This part drives the outermost of several nested shafts in a robot's forearm. Datum: the outer face of the shaft's ball bearing, distances toward the shaft's near end.

- Shaft: 50.012 mm, ends at 19 mm, with a 6 x 6 x 16 mm key centred at 9.5 mm.
- Shaft bearing: 50 x 80 mm. The wheel bears on its inner ring only.
- The next shaft runs inside the first. Its bearing, 62 mm outside and 14 mm wide, sits at 22 to 36 mm within this wheel, and must slide in and out by hand.
- Pinion: 38 teeth, module 2, 20°, axis 116 mm away, teeth from 10 to 30 mm.
- Another gear, 160 mm across, turns beyond 45 mm.
- 37 N m at peak, reversing, up to 1,460 rpm in grease.
- It must come off for repair. 1,500 a year.

A centre distance of 116 mm at module 2 leaves 116 - 38 = 78 teeth, 160 mm over the tips. The force on them is only 37 / 0.078 = 470 N, but it reverses all day, so the wheel is 16MnCr5, turned, hobbed and hardened. Hardening distorts the bores by more than their fits allow, so both are ground after it.

Its bore of 49.988 mm is shrunk on over the key with 0.024 mm of interference, which takes out the rattle. Two M8 threads in the web, 104 mm apart, take a puller.

The hub's inner end is 60 mm across, so it touches the inner ring and clears the outer one. At the other end a bore of 62.02 mm holds the next shaft's bearing, which slides in it. A 58 mm relief separates the two bores and gives that bearing a shoulder. The hub ends at 36 mm, flush with the bearing.

CAD program (FreeCAD, mm):

```python
"""J4 wheel. The bearing's outer face, from which the brief measures, lies at z = 130; z runs toward the shaft's near end."""

import math
import FreeCAD as App
import Part
from FreeCAD import Vector

Z = Vector(0, 0, 1)


def polar(r, angle):
    return r * math.cos(math.radians(angle)), r * math.sin(math.radians(angle))


TIGHT = 0.02  # added to a wheel's outer bore, the play in which the next shaft's bearing slides
SNUG = 0.012  # interference of a ball bearing's seat
KEYWAYS = {6: 2.8}  # DIN 6885: width, and depth in the hub
KEY_W = 6
WHEEL_COUNT, MODULE = 78, 2
# From START upward, each step is (diameter, up to z).
START, EDGE = 130, 0.5
OUTSIDE = [(60, 133), (72, 140), (160, 160), (80, 166)]
INSIDE = [(50 - SNUG, 149), (58, 152), (62 + TIGHT, 166)]
TEETH_LOW, TEETH_HIGH = 140, 160
BACKLASH = 0.16


def contour(steps, start):
    """The points (radius, z) along a list of steps."""
    points = []
    for d, end in steps:
        points += [Vector(d / 2, 0, start), Vector(d / 2, 0, end)]
        start = end
    return points


def half_section():
    """The outline of the turned piece, with its outside corners chamfered."""
    corners = contour(OUTSIDE, START) + contour(INSIDE, START)[::-1]
    points = []
    for k, here in enumerate(corners):
        back, ahead = corners[k - 1] - here, corners[(k + 1) % len(corners)] - here
        broken = back.cross(ahead).y > 0 and min(back.Length, ahead.Length) > 2 * EDGE
        points += [here + way.normalize() * EDGE for way in (back, ahead)] if broken else [here]
    return points


def gap_flank(module, count, backlash, steps):
    """One side of an involute tooth gap of 20 degrees, from root to beyond the tip: (radius, degrees from the gap's middle)."""
    pitch = module * count / 2
    base, root, tip = pitch * math.cos(math.radians(20)), pitch - 1.25 * module, pitch + 1.15 * module
    unrolled = lambda r: math.tan(math.acos(base / max(r, base))) - math.acos(base / max(r, base))
    half = (math.pi * module / 2 + backlash) / (2 * pitch) - unrolled(pitch)
    return [(r, math.degrees(half + unrolled(r))) for r in (root + (tip - root) * k / steps for k in range(steps + 1))]


def spline(points):
    curve = Part.BSplineCurve()
    curve.interpolate(points)
    return curve.toShape()


# Turned blank, with the seam of its round faces in a tooth gap
points = half_section()
blank = Part.Face(Part.makePolygon(points + points[:1])).revolve(Vector(0, 0, 0), Z, 360)
blank = blank.rotated(Vector(0, 0, 0), Z, 180 / WHEEL_COUNT)

# Puller threads
pullers = [Part.makeCylinder(8 / 2, TEETH_HIGH - TEETH_LOW, Vector(x, 0, TEETH_LOW))
           for x in (MODULE * WHEEL_COUNT // 3, -(MODULE * WHEEL_COUNT // 3))]

# Keyway
reach = 50 / 2 + KEYWAYS[KEY_W]
slot = Part.makeBox(reach, KEY_W, 152 - START, Vector(0, -KEY_W / 2, START))

# Tooth gaps; one tooth points along x
side = gap_flank(MODULE, WHEEL_COUNT, BACKLASH / 2, 6)
near = [Vector(*polar(r, -a), TEETH_LOW) for r, a in side]
far = [Vector(*polar(r, a), TEETH_LOW) for r, a in side]
gap = Part.Wire([spline(near), Part.makeLine(near[-1], far[-1]), spline(far), Part.makeLine(far[0], near[0])])
cutter = Part.Face(gap).extrude(Z * (TEETH_HIGH - TEETH_LOW))
gaps = [cutter.rotated(Vector(0, 0, 0), Z, (180 + 360 * k) / WHEEL_COUNT) for k in range(WHEEL_COUNT)]

result = blank.cut(pullers + [slot]).cut(gaps)
Part.show(result)
```
